Design the rod that carries an air cylinder's thrust to the customer's tool. Measure from its outer tip.

- Tool: M5 screw, at least 6 mm of thread; held by an 8 mm spanner on the 4.5 mm that stand out when retracted.
- Bearing 10.025 mm and a U-cup rod seal for a 10 mm rod, which is pushed on over the tip. With the rod in, the seal starts 11 mm from the tip.
- Magnet holder: 10 mm socket with its floor at 35.7, then a 6.1 mm hole through a 2 mm web.
- Piston: 6 H6 hole from 37.7, opening at 90 degrees from 45.1 to 7.8 mm across at 46.0. Nothing may reach 47.
- The joint with the piston must be permanent and airtight, without added pieces.
- 314 N thrust; blows of about 3 kN that pull rod from piston.
- A ring magnet surrounds the rod, and its field must reach outside.

Stainless 304 suits three needs at once: it takes a polish for the seal, it can be flared cold, and it draws off little of the magnet's field. The rod is turned, then ground to 9.97 mm.

Behind a shoulder at 35.7 the stem is 6.02 mm, held to js5. In the H6 hole that is 0.009 to 0.023 mm tight, which seals it. The stem's end is drilled 4.5 mm across, leaving a lip 0.76 mm thick that is flared into the piston's countersink. Its rim ends at 46.5.

A 5.7 mm neck lets the grinding wheel run out. The lip's root is weakest: 3000 / 12.56 mm² = 239 MPa against 205 at yield, less the press fit's share; to be tested.

At the tip, a 30 degree ramp down to 7.9 mm opens the seal's lips. The flats are 4.5 mm long, 2.7 of it at full width behind the ramp, and run out at 45 degrees, well short of the seal. The M5 thread is full for 7 mm.

The model, in build123d:

```python
"""Piston rod. The stem's end is drilled to a thin lip, which stands straight until it is flared into the piston's countersink."""

from math import radians, tan
from build123d import *

stroke = 15
travel = stroke + 0.3  # the stroke is 15 +1/0; its lengths stray by 0.25 together and the anodising takes 0.05
rod_size = 10
lead_angle = 30  # ramps that a seal passes
lead_slope = tan(radians(lead_angle))
lead_in = 0.3
burr = 0.15
m5_d, m5_pitch, m5_core = 5, 0.8, 4.2  # ISO 261 M5 x 0.8: rod end and ports
tap_lead = 1.5 * m5_pitch
drill_point = 140
body_l = 46.5
rear_wall = 4
bore_depth = body_l - rear_wall
collar_end = 11.5
holder_at = collar_end + travel
holder_l = 6.4
holder_web = 2
socket_depth = holder_l - holder_web
piston_hole = 6
pocket_depth = 1
stake_h = 0.9  # countersunk at 90 degrees for the rod's flare
stake_d = piston_hole + 2 * stake_h
rod_play = 0.03  # f8, ground within 0.005: 0.04 to 0.07 of play in the coated bearing
rod_d = rod_size - rod_play
rod_out = 4.5
tip_d = 7.9
flats_af, flats_l = 8, 4.5  # for an ISO 691 spanner of 8
rod_thread, rod_drilled = 7, 10  # full thread and drilled depth
rod_tapped = rod_thread + tap_lead
shoulder_at = rod_out + holder_at + socket_depth
stem_d = piston_hole + 0.02  # ground to IT5, airtight in the piston's H6 hole
neck_d, neck_w = 5.7, 1  # run-out for the grinding wheel
stake_at = rod_out + bore_depth - pocket_depth
flare_at = stake_at - (stake_d - stem_d) / 2  # flare and press fit take the blow that ends the outward stroke
flare_l, flare_rim = 1.8, 0.5  # the lip while straight; how far it stands into the piston's pocket once flared
hollow_d, hollow_depth = 4.5, 2.4  # leaves a lip that an orbital riveter flares with about 1 kN
blank_l = flare_at + flare_l
staked = True

r, head, hollow = stem_d / 2, stake_d / 2, hollow_d / 2
hollow_at = blank_l - hollow_depth
point_slope = tan(radians(drill_point / 2))
if staked:
    knee_at = flare_at + (r - hollow) * tan(radians(45 / 2))
    lip = [(r, flare_at), (head, stake_at), (head - flare_rim, stake_at + flare_rim), (hollow, knee_at)]
else:
    lip = [(r, blank_l - lead_in), (r - lead_in * lead_slope, blank_l), (hollow, blank_l)]
with BuildPart() as rod:
    with BuildSketch(Plane.XZ):
        Polygon(
            (0, 0),
            (tip_d / 2, 0),
            (rod_d / 2, (rod_d - tip_d) / 2 / lead_slope),
            (rod_d / 2, shoulder_at - lead_in),
            (rod_d / 2 - lead_in, shoulder_at),
            (neck_d / 2, shoulder_at),
            (neck_d / 2, shoulder_at + neck_w),
            (r, shoulder_at + neck_w),
            *lip,
            (hollow, hollow_at),
            (0, hollow_at - hollow / point_slope),
            align=None,
        )
    revolve(axis=Axis.Z)
    # Spanner flats, which run out at 45 degrees to spare the rod seal
    run_out = rod_size - flats_af
    with BuildSketch(Plane.YZ):
        with Locations((flats_af / 2, 0)):
            Polygon((0, 0), (run_out, 0), (run_out, flats_l + run_out), (0, flats_l), align=None)
        mirror(about=Plane.YZ)
    extrude(amount=rod_size, both=True, mode=Mode.SUBTRACT)
    # Tapped end, countersunk
    with BuildSketch(Plane.XZ):
        Polygon(
            (0, 0),
            (m5_d / 2 + burr, 0),
            (m5_d / 2, burr),
            (m5_d / 2, rod_tapped),
            (m5_core / 2, rod_tapped),
            (m5_core / 2, rod_drilled),
            (0, rod_drilled + m5_core / 2 / point_slope),
            align=None,
        )
    revolve(axis=Axis.Z, mode=Mode.SUBTRACT)

result = rod.part
```
